This part joins a bought wheel to the driven axle of a 115 kg field robot. Take the outer face of the axle's outer bearing as zero, and measure outward.

- Axle: 25 mm, ending at 39 mm, with an M8 thread in its end and a 30 mm washer.
- Key: 8 mm wide, 20 long with round ends, centred at 20 mm, standing 3 mm out of the axle.
- Bearing: the inner ring is 32 mm outside and takes the clamping force. The fixed housing round it is 60 mm across and ends at zero.
- Wheel: a 4 mm steel web from 19 to 23 mm, with a 38 mm centre hole and four 9 mm holes on a 58 mm circle. Beside the web there is room for 80 mm across.
- Load: 56 N m peak, 700 N on the wheel.
- Wet grass and mud; 40 a year.

Peak torque at the key is the hard point: 56 N m at a radius of 12.5 mm is 4,480 N. It bears on 3 mm of height along the key's 12 mm straight flank, so the pressure is 4,480 / 36 = 124 MPa. 7075-T6 carries that with a wide margin and weighs a third of steel.

All faces are round about one axis, so the hub is turned, then the keyway is broached right through. A 31 mm nose presses on the bearing's inner ring only. The keyway reaches 15.8 mm from the axis and the nose only 15.5 mm, so it slits the nose 8 mm wide; inside the chamfers 160 mm² of the face are left, and even 17 kN from the M8 end screw puts only 106 MPa on them. The 76 mm flange starts 7 mm out, clear of the fixed housing, and is 12 mm thick, which gives the four M8 threads their length. A 37.9 mm spigot centres the wheel, so the screws only clamp. The hub ends at 40 mm, 1 mm past the axle, so that the end washer pulls on the hub and not on the axle.

The part in FreeCAD (millimetres):

```python
"""Wheel hub. z runs outward along the axle from the robot's middle; the brief's zero is z = 236."""

import math
import FreeCAD as App
import Part
from FreeCAD import Vector

TRACK = 510
AXLE_D = 25
HUB_PCD = 58
HUB_Y, HUB_D = (236, 276), 38
EDGE = 0.5


def polar(radius, angle, z=0):
    return Vector(radius * math.cos(math.radians(angle)), radius * math.sin(math.radians(angle)), z)


def circle_of(radius, angles, z=0):
    return [polar(radius, angle, z) for angle in angles]


def spaced(count, first=0):
    return [first + k * 360 / count for k in range(count)]


def half_section(profile):
    """The face through the corners (diameter, z), to be revolved about z."""
    points = [Vector(d / 2, 0, z) for d, z in profile]
    return Part.Face(Part.makePolygon(points + points[:1]))


RIM_WEB = TRACK / 2
HUB_PROFILE = [
    (AXLE_D + 2 * EDGE, HUB_Y[0]),
    (31 - 2 * EDGE, HUB_Y[0]),
    (31, HUB_Y[0] + EDGE),
    (31, HUB_Y[0] + 7),
    (76 - 2 * EDGE, HUB_Y[0] + 7),
    (76, HUB_Y[0] + 7 + EDGE),
    (76, RIM_WEB - EDGE),
    (76 - 2 * EDGE, RIM_WEB),
    (HUB_D - 0.1, RIM_WEB),
    (HUB_D - 0.1, HUB_Y[1] - EDGE),
    (HUB_D - 0.1 - 2 * EDGE, HUB_Y[1]),
    (AXLE_D + 2 * EDGE, HUB_Y[1]),
    (AXLE_D, HUB_Y[1] - EDGE),
    (AXLE_D, HUB_Y[0] + EDGE),
]
HUB_BOLTS = circle_of(HUB_PCD / 2, spaced(4, 45), RIM_WEB)


def keyway(d, z0, z1):
    width, depth = 8, 3.3
    return Part.makeBox(d / 2 + depth, width, z1 - z0, Vector(0, -width / 2, z0))


def hub_holes():
    """M8 threads through the web, at their outside diameter."""
    return [Part.makeCylinder(8 / 2, 16, p + Vector(0, 0, 1), Vector(0, 0, -1)) for p in HUB_BOLTS]


part = half_section(HUB_PROFILE).revolve(Vector(0, 0, 0), Vector(0, 0, 1), 360)
part = part.cut(keyway(AXLE_D, HUB_Y[0] - 1, HUB_Y[1] + 1))
part = part.cut(hub_holes())

result = part
Part.show(result)
```
